We need the wheel body that joins a soft tyre to the driven axle of a robot vacuum. Distances are along the axle from the wheel's centre plane, positive outward.

The axle's end is knurled steel of 2.5 mm. It starts from a 3 mm part by a short cone that ends at -2.15, and it stops at +2.0, with a chamfer of 0.3 mm. The flat side of the piece that carries the axle stands at -2.6. The tyre has a relaxed bore of 13.3 mm, is 3.7 mm wide and wants about 5 % of stretch. It should lie between -1.5 and +2.2.

The wheels swivel about a vertical axis 11 mm inboard of the centre plane, and all that turns must stay within a circle of 31.8 mm. Each wheel carries 0.55 N. If one jams with the motor blocked, it sees 119 mN·m. Hair gets everywhere. Quantity: 200,000 a year, two to a robot.

A 13.3 mm bore stretched by 5 % asks for a 14 mm rim. The tyre would creep inward along it toward the carrier, so that side has a flange, 15.6 mm across and 0.7 mm thick. The outer side is open, and the tyre slips on from there.

The axle goes into a blind bore of 2.44 mm, 4.4 mm deep. Its 1 mm floor sets the track as the wheel is pressed home, and it covers the axle's end, where hair would wind. If the wheel jams, 119 mN·m at 1.25 mm radius is 95 N, spread over the 30 mm² of knurl between the bore's lead-in and the axle's chamfer: 3.2 MPa. Acetal holds that on a knurl and keeps its grip.

A web of 1.3 mm joins rim and hub, so that no section is thick enough to sink. A low boss of 5 mm stands 0.2 mm out on the inner face; only that small ring can rub on the carrier. The wheel is moulded, parted at its flange.

CAD program (CadQuery, mm):

```python
"""Drive wheel. The flanged side faces the carrier."""

import cadquery as cq

LEAD_IN = 0.3
PRESS = 0.06  # a moulded bore is this much smaller than the knurled steel that is pressed into it
FLOOR = 1  # of a blind bore: the stop that a shaft is pressed home against
TYRE_W = 4.4
WHEEL_D = 14
TRACK = 22
AXLE_L = 26
END_D = 2.5


def turned(*profile):
    """A revolve about z through (radius, height) corners."""
    return cq.Workplane("XZ").polyline(profile).close().revolve(360, (0, 0, 0), (0, 1, 0))


def bore(d, start, end, lead=LEAD_IN):
    """A straight hole from start up to end, with a lead-in at its mouth."""
    return turned((0, start), (d / 2 + lead, start), (d / 2, start + lead), (d / 2, end), (0, end))


r, half, axle_end = WHEEL_D / 2, TYRE_W / 2, (AXLE_L - TRACK) / 2
wheel = turned(
    (0, -half - 0.2), (2.5, -half - 0.2), (2.6, -half), (r + 0.8, -half), (r + 0.8, 0.7 - half),
    (r + 0.02, 0.7 - half), (r - 0.02, half - LEAD_IN), (r - LEAD_IN, half),
    (r - 1.2, half), (r - 1.3, 1.3 - half), (2.6, 1.3 - half), (2.5, axle_end + FLOOR), (0, axle_end + FLOOR),
).cut(bore(END_D - PRESS, -half - 0.2, axle_end))

result = wheel
```
